Lower body of a bare overhead clamp; bolts pull three caps down onto an aluminium main and a copper tap. In mm, x runs from the bolts' axes, z from the main's lowest point.

- Three M10 × 1.5 bolts, 29.5 apart, tightened from above with one spanner and no second tool; up to 12.5 kN each.
- Bolt tips: z −9.9 when tight on the largest conductors; −2.2 when opened, still held.
- Main: 5.1 to 14.2 across, at x −14. It enters sideways, below cap noses raised to (−14.3, 24.2).
- Copper liner, fixed for good: 86.5 long, centred at x 12.1, back at z −0.4; 11.5 wide there, 10.7 at its face 2.6 higher.
- Tap load: 6.4 kN a bolt from the thickest tap, at x 13.7; up to 7.3 kN from thin ones, nearer the bolts.
- Empty caps come down over the middle: recess roof at z 5.6, x −7.2 to 4.8, then falling at 45° toward the tap.
- Outdoors, 250 A; 100,000 a year.

Everything but the bolt holes runs along the conductors, so this is one extrusion, sawn to 86.5 mm, drilled and tapped. Threads in the body itself do away with nuts and a second tool.

The land tops out at z 5.2, under the caps' recess. Land and rib give 19.2 mm of thread: 15.1 mm is engaged on the largest conductors and 7.4 mm when opened. The rib is 12.5 mm wide, which leaves only 1.25 mm beside the thread.

The wing under the tap governs the alloy. At its root it is 6.5 mm deep, and 6.4 kN acts about 6.5 mm away: 41.6 N·m over 203 mm³ is 205 MPa. 6061-T6 yields at 240.

The main lies in a toothed groove of 7.5 mm radius, just wider than the largest conductor. The outer wall cradles it, yet stops low enough to leave 15 mm below the raised noses. The liner's channel is dovetailed, and its round outer lip is crimped over the copper.

The part in build123d (millimetres):

```python
"""Base. Here z runs from the rib's underside, 14 mm below the brief's z 0."""

from math import asin, cos, degrees, radians, sin
from build123d import *

BOLTS = 3
BOLT_SPACING = 29.5
CAP_LENGTH = 27.5
BASE_LENGTH = (BOLTS - 1) * BOLT_SPACING + CAP_LENGTH
BOLT_Y = [(k - (BOLTS - 1) / 2) * BOLT_SPACING for k in range(BOLTS)]
EDGE_R = 0.6
TOOTH_DEPTH, TOOTH_PITCH = 0.35, 1.2
BOLT_D = 10
RIB_WIDTH, RIB_HEIGHT, RIB_R = 12.5, 8.4, 1
WING_ROOT = (RIB_WIDTH / 2, 7)  # the wing under the copper thickens toward the rib, to bear 6 kN a bolt
BELLY_R = 12
BELLY = (-11, RIB_HEIGHT + BELLY_R)
GROOVE_R = 7.5  # for IEC 61089 conductors 5.1 to 14.2 across
GROOVE = (-14, 21.5)
GROOVE_FURROWS, TEETH_MIDDLE = 12, 258
WALL_TOP, WALL_BEVEL, WALL_TIP_R = 25.5, 1.5, 0.4  # the bevel leads the conductor in
LAND_RIGHT, LAND_TOP = 5.2, 19.2
SHOULDER_R = 1.5
BASE_LIP_R, BASE_LIP_START, BASE_LIP_END = 4, -84, 75
BASE_LIP = (19, RIB_HEIGHT + BASE_LIP_R)
CRIMP_ROOT = (19.5, 15.4)  # the furrow that the crimping wedge leaves along the lip
BASE_INSERT_WIDTH, BASE_INSERT_X, BASE_INSERT_Z = 11.5, 12.1, 13.6
INSERT_HEIGHT = 2.6
DOVETAIL = 0.4
LIP_OPEN = 0.4  # play beside the insert before the lip is crimped


def polar(centre, radius, angle):
    return centre[0] + radius * cos(radians(angle)), centre[1] + radius * sin(radians(angle))


def corners(sketch, *points):
    return [sketch.vertices().sort_by_distance(point)[0] for point in points]


def furrow_angles(radius, count, middle=270):
    """Where the vee furrows between the lengthwise teeth lie in a round groove."""
    return [middle + (k - (count - 1) / 2) * degrees(TOOTH_PITCH / radius) for k in range(count)]


def rise_angle(centre, radius, z):
    """The angle above the horizontal at which a circle reaches height z."""
    return degrees(asin((z - centre[1]) / radius))


def land_shoulder(z):
    """The point at height z on the land's 45 degree shoulder toward the copper."""
    return LAND_RIGHT + LAND_TOP - z, z


def dovetail(x, width, floor, mouth, crimped=True):
    """An insert's dovetail from the outer lip inward. The lip is extruded open and crimped shut after fitting."""
    inner, outer = x - width / 2, x + width / 2 + (0 if crimped else LIP_OPEN)
    return [(outer - DOVETAIL, mouth), (outer, floor), (inner, floor), (inner + DOVETAIL, mouth)]


def base_section(crimped=True):
    rib = [(-RIB_WIDTH / 2, RIB_HEIGHT), (-RIB_WIDTH / 2, 0), (RIB_WIDTH / 2, 0), WING_ROOT]
    seat = dovetail(BASE_INSERT_X, BASE_INSERT_WIDTH, BASE_INSERT_Z, BASE_INSERT_Z + INSERT_HEIGHT, crimped)
    shoulder = [land_shoulder(LAND_TOP + LAND_RIGHT - seat[-1][0]), land_shoulder(LAND_TOP)]
    furrow = [CRIMP_ROOT] if crimped else []
    inside = 180 - rise_angle(GROOVE, GROOVE_R, WALL_TOP - WALL_BEVEL)
    outside = 180 - rise_angle(BELLY, BELLY_R, WALL_TOP)
    with BuildSketch() as section:
        with BuildLine():
            belly = CenterArc(BELLY, BELLY_R, outside, 270 - outside)
            lip = CenterArc(BASE_LIP, BASE_LIP_R, BASE_LIP_START, BASE_LIP_END - BASE_LIP_START)
            groove = CenterArc(GROOVE, GROOVE_R, inside, 360 + rise_angle(GROOVE, GROOVE_R, LAND_TOP) - inside)
            Polyline(belly @ 1, *rib, lip @ 0)
            Polyline(lip @ 1, *furrow, *seat, *shoulder, groove @ 1)
            Line(groove @ 0, belly @ 0)
        make_face()
        fillet(corners(section, *rib[1:]), RIB_R)
        fillet(corners(section, rib[0], groove @ 1, *seat[1:3]), EDGE_R)
        fillet(corners(section, groove @ 0, belly @ 0), WALL_TIP_R)
        fillet(corners(section, *shoulder), SHOULDER_R)
        for angle in furrow_angles(GROOVE_R, GROOVE_FURROWS, TEETH_MIDDLE):
            with Locations(polar(GROOVE, GROOVE_R + TOOTH_DEPTH, angle)):
                Rectangle(TOOTH_PITCH, TOOTH_PITCH, rotation=angle + 135, align=Align.MIN, mode=Mode.SUBTRACT)
    return section.sketch


crimped = True

with BuildPart() as base:
    with BuildSketch(Plane.XZ):
        add(base_section(crimped))
    extrude(amount=BASE_LENGTH / 2, both=True)
    with Locations(*[(0, y, LAND_TOP) for y in BOLT_Y]):
        Hole(BOLT_D / 2)  # tapped ISO 261 M10 through land and rib

result = base.part
```
